Each leg link of a walking exoskeleton is lengthened by a small motor-driven screw. Thrust bearings at the motor take all the axial load. What's missing is a support for the screw's free end, so that it can't whip or sag.

- The end is a plain stainless journal of 5 mm, turning at up to 120 rpm.
- Its axis lies 6 mm above a milled seat in the aluminium link.
- The seat is 26 mm wide, with two M3 threads 8 mm either side of the axis.
- Measured along the screw from those threads, the seat's pocket ends 4 mm one way, and the travelling nut comes to within 4 mm the other way.
- No oil: electronics lie beside it.
- 600 a year.

Only a light sideways load at low speed reaches this end, and oil isn't allowed. A block of acetal can therefore be the bearing itself: it runs dry on stainless steel and saves a separate bush.

The journal turns in a plain bore of 5.1 mm. The loose fit also forgives a small error between this seat and the motor's end.

Along the screw there are 8 mm in all. The block takes 7, which leaves 0.5 mm to the nut at its closest. It is 24 mm wide in the 26 mm seat and 10.5 mm tall, with 3.45 mm of plastic under the bore and just under 2 mm over it.

Two 3.4 mm holes stand beside the bore, with 3.7 mm of material between, so tightening the screws doesn't squeeze the bearing. It is milled from bar, with corners of 3 mm.

CAD program (build123d, mm):

```python
"""Screw steady. Bears the free end of the length screw.

x runs along the screw, toward the nut; the seat lies at z = 23, and its two threads at x = 59.
"""

from build123d import *

LEAD_Z = 29
MOUNT_D = 24
MOUNT_ZS = (23, 33.5)
STEADY_X = 59
STEADY_T = 7
JOURNAL_D = 5
CLEARANCE = {2: 2.4, 2.5: 2.9, 3: 3.4, 4: 4.5, 5: 5.5, 6: 6.6, 8: 9}
HANG = (Align.CENTER, Align.CENTER, Align.MAX)
UP = Vector(0, 0, 1)
LEFT = Vector(1, 0, 0)
REAR = Vector(0, 1, 0)


def grid(xs, ys):
    return [(x, y) for x in xs for y in ys]


def both(offset, about=0):
    return about - offset, about + offset


STEADY_HOLES = grid([STEADY_X], both(8))


def facing(origin, way, x_dir=None):
    """A place whose z points that way."""
    return Plane(origin, x_dir or (REAR if abs(Vector(way).X) > 0.9 else LEFT), way).location


def spots(points, level, way=UP):
    """Places on a face that looks along an axis, at that level; the points give the two other coordinates in order."""
    axis = [abs(v) for v in way].index(1)
    return [facing((*p[:axis], level, *p[axis:]), way) for p in points]


def holes(places, diameter, depth):
    with Locations(*places):
        Cylinder(diameter / 2, depth, align=HANG, mode=Mode.SUBTRACT)


def clear(places, size, depth):
    holes(places, CLEARANCE[size], depth)


def outline(points, radius=0, plane=Plane.XY):
    """A polygon with rounded corners; a third number gives a corner its own radius."""
    with BuildSketch(plane) as sketch:
        turn = sum(a[0] * b[1] - a[1] * b[0] for a, b in zip(points, [*points[1:], points[0]]))
        Polygon(*[p[:2] for p in (points if turn > 0 else points[::-1])], align=None)
        for p in points:
            if r := (p[2] if len(p) > 2 else radius):
                fillet(sketch.vertices().sort_by_distance((*p[:2], 0))[0], r)
    return sketch.sketch


def rectangle(x, y, radius=0, plane=Plane.XY):
    return outline([(x[0], y[0]), (x[1], y[0]), (x[1], y[1]), (x[0], y[1])], radius, plane)


with BuildPart() as steady:
    extrude(rectangle(both(STEADY_T / 2, STEADY_X), both(MOUNT_D / 2), 3, Plane.XY.offset(MOUNT_ZS[0])), MOUNT_ZS[1] - MOUNT_ZS[0])
    holes(spots([(0, LEAD_Z)], STEADY_X + STEADY_T / 2, LEFT), JOURNAL_D + 0.1, STEADY_T)
    clear(spots(STEADY_HOLES, MOUNT_ZS[1]), 3, MOUNT_ZS[1])

result = steady.part
```
